Please design the driven pulley for the forearm's roll axis. It sits on the hollow input shaft of a strain wave reducer and turns at up to 3,750 rpm, passing 0.84 N m at peak.

The datum is the shaft's end face. The shaft is 32 mm outside with a 19 mm bore, and stands 7 mm out of the reducer's housing. Six M3 threads, 8 mm deep, lie in its end on a 25.5 mm circle. The belt is HTD 3M, 6 mm wide, and its middle runs 0.5 mm beyond the end face, away from the housing. The motor's pulley has 30 teeth; this one needs 44. A slow-turning cable sleeve of 18 mm outside diameter passes through the middle.

The belt must go on from the side with the pulley in place. The room is dry and purged. 300 a year.

Peak torque puts only 0.84/0.021 = 40 N on the belt, so 6061 aluminium is strong enough and keeps the fast-turning inertia low. The blank is turned, which makes socket and rim concentric, and the 44 grooves are then milled.

A 32 mm socket, 6.5 mm deep, centres the pulley on the shaft and stays 0.5 mm clear of the housing. This lets the belt run almost over the shaft's end, with little overhang. Between socket and groove floors 3.3 mm of metal remain. A 4.5 mm web takes the six M3 screws, and its 19.5 mm bore clears the cable sleeve by 0.75 mm all round.

There is one flange, 47.7 mm across, on the housing side. The other side is open, so the belt slides on. The teeth run 1 mm past the belt there. The grooves enter the tips with a 0.3 mm radius, which spares the belt.

The model, in build123d:

```python
"""Roll input pulley."""

import math
from typing import NamedTuple
from build123d import *

STOCK = 2.5  # how far a drilled hole runs on past its stated depth
LEAD_IN = 0.5  # chamfer of every bore and spigot
PITCH = {2.5: 0.45, 3: 0.5, 4: 0.7, 5: 0.8, 6: 1, 8: 1.25, 10: 1.5}
CLEAR = {3: 3.4, 4: 4.5, 5: 5.5, 6: 6.6, 8: 9, 10: 11}
UP = (0, 0, 1)


class Holes(NamedTuple):
    """Like holes: their mouths, the way that they open, and "drill", "tap", "blind" (tapped), "ream" or "sink" (flat-bottomed)."""
    at: list
    way: tuple
    d: float
    depth: float
    kind: str = "drill"
    pitch: float = 0


def facing(at, way):
    """The plane through at that looks along way."""
    return Plane(at, x_dir=(0, 1, 0) if abs(Vector(way).X) > 0.01 else (1, 0, 0), z_dir=way)


def bolt_circle(at, way, d, n, start=0):
    return [tuple(facing(at, way).from_local_coords(Vector(d / 2, 0).rotate(Axis.Z, start + 360 * k / n))) for k in range(n)]


def belt_span(pitch, teeth, n1, n2):
    """Distance between two pulleys that a belt of so many teeth gives."""
    r1, r2, span = n1 * pitch / (2 * math.pi), n2 * pitch / (2 * math.pi), pitch * teeth / 2
    for _ in range(20):
        a = math.asin((r1 - r2) / span)
        span = (pitch * teeth - r1 * (math.pi + 2 * a) - r2 * (math.pi - 2 * a)) / (2 * math.cos(a))
    return span


class Reducer(NamedTuple):
    """A closed strain wave unit with crossed roller output bearing. z = 0 is the flange's input side; the output looks up."""
    od: float  # flange
    flange: float
    pcd: float
    screws: int
    thread: int
    body: float
    depth: float  # body below the flange
    out_z: float
    out_d: float
    out_pcd: float
    out_screws: int
    out_thread: int
    in_d: float
    in_z: float  # input end below the flange
    bore: float = 0  # hollow units
    in_pcd: float = 0
    stub: float = 0  # solid inputs: the keyed end, up to its shoulder
    spacer: float = 0  # between that shoulder and the wheel


UNIT_17 = Reducer(82, 7, 73, 8, 4, 64, 28.5, 21, 54, 38, 8, 4, 32, 35.5, 19, 25.5)


class Belt(NamedTuple):
    """A round-tooth belt, with the teeth of the motor's and of the driven pulley."""
    pitch: int
    width: int
    teeth: int
    small: int
    large: int

    @property
    def span(self):
        return belt_span(self.pitch, self.teeth, self.small, self.large)

    @property
    def pulley_length(self):
        return self.width + 4 * PULLEY_FLANGE[self.pitch]


BELTS = {"J1": Belt(5, 15, 72, 30, 34), "J2": Belt(5, 15, 90, 30, 34), "J3": Belt(5, 9, 102, 30, 30),
         "J4": Belt(3, 6, 65, 30, 44), "J5": Belt(3, 6, 94, 24, 24), "J6": Belt(3, 6, 134, 24, 24)}
PULLEY_FLANGE = {5: 1, 3: 0.5}  # on the motor's pulley: a flange's thickness, and its room from the belt
HTD = {5: (1.168, 0.572, [(0.58, 1.942), (1.069, 1.608), (1.436, 0.969), (1.6, 0)], (3.2, 2.16, 0.48)),
       3: (0.799, 0.381, [(0.354, 1.148), (0.653, 0.944), (0.877, 0.553), (1, 0)], (1.9, 1.28, 0.3))}


class Pulley(NamedTuple):
    """A pulley that is screwed to a hollow input shaft. z = 0 lies on the shaft's end; the belt runs at belt_z."""
    unit: Reducer
    belt: Belt
    belt_z: float
    low: float
    socket: float = 5
    web: float = 4


PULLEY_17 = Pulley(UNIT_17, BELTS["J4"], -0.5, -4.5, socket=6.5)


def turned(points):
    """The solid that a profile (r, z) sweeps about z."""
    with BuildPart() as solid:
        revolve(Plane.XZ * Face(Wire.make_polygon(points)), Axis.Z)
    return solid.part


def drill(*patterns):
    """Drills, taps, reams or sinks each pattern. Threads stand at their major diameter."""
    cuts = []
    for holes in patterns:
        r, depth = holes.d / 2, holes.depth
        if holes.kind in ("blind", "ream"):
            pitch = holes.pitch or PITCH.get(holes.d)
            core, floor = (r - pitch / 2, depth + 3 * pitch) if holes.kind == "blind" else (r - 0.1, depth + 0.6)
            points = [(r, 0), (r, -depth), (core, -depth), (core, -floor), (0, -floor - core * math.tan(math.radians(20)))]
        elif holes.kind == "sink":
            points = [(r, 2 * STOCK), (r, -depth), (0, -depth)]
        else:
            points = [(r, 0), (r, -depth - STOCK), (0, -depth - STOCK)]
        tool = turned([(0, points[0][1]), *points])
        cuts += [facing(at, holes.way).location * tool for at in holes.at]
    add(cuts, mode=Mode.SUBTRACT)


def lathe_profile(outside, inside=()):
    """Profile (r, z) from steps (diameter, z from, z to) in rising z, outside and inside; every proud edge has a lead-in."""
    points = [p for d, low, high in outside for p in ((d / 2, low), (d / 2, high))]
    points += [p for d, low, high in inside[::-1] for p in ((d / 2, high), (d / 2, low))] or [(0, outside[-1][2]), (0, outside[0][1])]
    profile = []
    for a, p, b in zip(points[-1:] + points, points, points[1:] + points[:1]):
        a, p, b = Vector(*a), Vector(*p), Vector(*b)
        lead = min(LEAD_IN, 0.3 * (a - p).length, 0.3 * (b - p).length)
        proud = p.X > 0 and (p - a).cross(b - p).Z > 0 and lead > 0.1
        profile += [(round(q.X, 3), round(q.Y, 3)) for q in ([p + (a - p).normalized() * lead, p + (b - p).normalized() * lead] if proud else [p])]
    return profile


def tooth_tips(pitch, teeth):
    """Radius over a pulley's teeth."""
    return teeth * pitch / (2 * math.pi) - HTD[pitch][1]


def groove_circle(pitch, teeth):
    """Radius on which the round grooves lie."""
    d, depth, _ = HTD[pitch][3]
    return tooth_tips(pitch, teeth) - depth + d / 2


def toothed(pitch, teeth):
    """A pulley's section: round grooves, which run into the tips with a radius."""
    d, _, tip = HTD[pitch][3]
    with BuildSketch() as face:
        Circle(tooth_tips(pitch, teeth))
        with PolarLocations(groove_circle(pitch, teeth), teeth):
            Circle(d / 2, mode=Mode.SUBTRACT)
        fillet(face.vertices(), tip)
    return face.face()


def pulley_top(pulley):
    """Where the teeth end against the flange."""
    return pulley.belt_z + pulley.belt.width / 2 + 0.8


def pulley_profile(pulley, stock=0):
    unit, tips, top = pulley.unit, 2 * tooth_tips(pulley.belt.pitch, pulley.belt.large), pulley_top(pulley)
    inside = [(unit.in_pcd + 6.5, pulley.low, -pulley.web)] if pulley.low < -pulley.web - 1 else []
    inside += [(unit.bore + 0.5, inside[0][2] if inside else pulley.low, 0), (unit.in_d, 0, pulley.socket)]
    return lathe_profile([(tips + 2 * stock, pulley.low, top), (tips + 6.4, top, pulley.socket)], inside)


def pulley_holes(pulley):
    return Holes(bolt_circle((0, 0, 0), UP, pulley.unit.in_pcd, 6), UP, CLEAR[3], pulley.web)


pulley = PULLEY_17

belt = pulley.belt
with BuildPart() as wheel:
    add(turned(pulley_profile(pulley)))
    with BuildSketch(Plane.XY.offset(pulley.low)):
        Circle(tooth_tips(belt.pitch, belt.large) + 1)
        add(toothed(belt.pitch, belt.large), mode=Mode.SUBTRACT)
    extrude(amount=pulley_top(pulley) - pulley.low, mode=Mode.SUBTRACT)
    drill(pulley_holes(pulley))

result = wheel.part
```
